One lifting eye on a cross beam carries a whole generator set. A piece is needed between eye and beam that leads the pull into the beam's two upright walls and gives a rain seal its seat.
- Datum: the centre of the beam's top face; x along the beam, y across it, z up.
- Beam: hollow section 80 wide, outside corner radius 16.
- Eye: its foot is 90 long in y and 15 thick in x, welded on top at the centre.
- Seal: a sponge frame, 51 in x and 126 in y, lies round the eye's foot. The roof gutter's underside at z 18 has to squeeze it to 8 mm.
- Pull: 15.2 kN upward, 22.8 kN at the proof lift.
- Outdoors, under the gutter.
- 300 a year.

The beam is 80 mm wide, but its rounded corners leave only 80 − 2 × 16 = 48 mm of flat. The eye's foot is 90 mm, so set straight on the beam it would have no flat metal under its outer 21 mm at either end. A flat plate between them cures that.

It is laser-cut from 10 mm S355. The thickness follows from the seal: 18 mm up to the gutter, less 8 for the squeezed sponge.

Across the beam the plate is 130 mm, which carries the whole 126 mm seal and leaves 20 mm beyond each end of the eye's foot for the weld.

Along the beam it is 160 mm, so two long welds share the pull. At the proof lift that is 22,800 / (2 × 160) = 71 N per millimetre of weld. The corners have a 10 mm radius. There are no holes, so the plate itself lets no water through.

The part in FreeCAD (millimetres):

```python
"""Lifting pad. Leads the eye's pull into both webs of the beam."""

import FreeCAD as App
import Part
from FreeCAD import Vector

EYE_PAD, EYE_PAD_T = (160, 130), 10


def plate(w, h, t, r):
    """A flat piece on z = 0, with rounded corners."""
    flat = Part.makeBox(w, h, t, Vector(-w / 2, -h / 2, 0))
    corners = [e for e in flat.Edges
               if abs(e.Vertexes[0].Z - e.Vertexes[1].Z) > t / 2]
    return flat.makeFillet(r, corners)


result = plate(*EYE_PAD, EYE_PAD_T, 10)
Part.show(result)
```
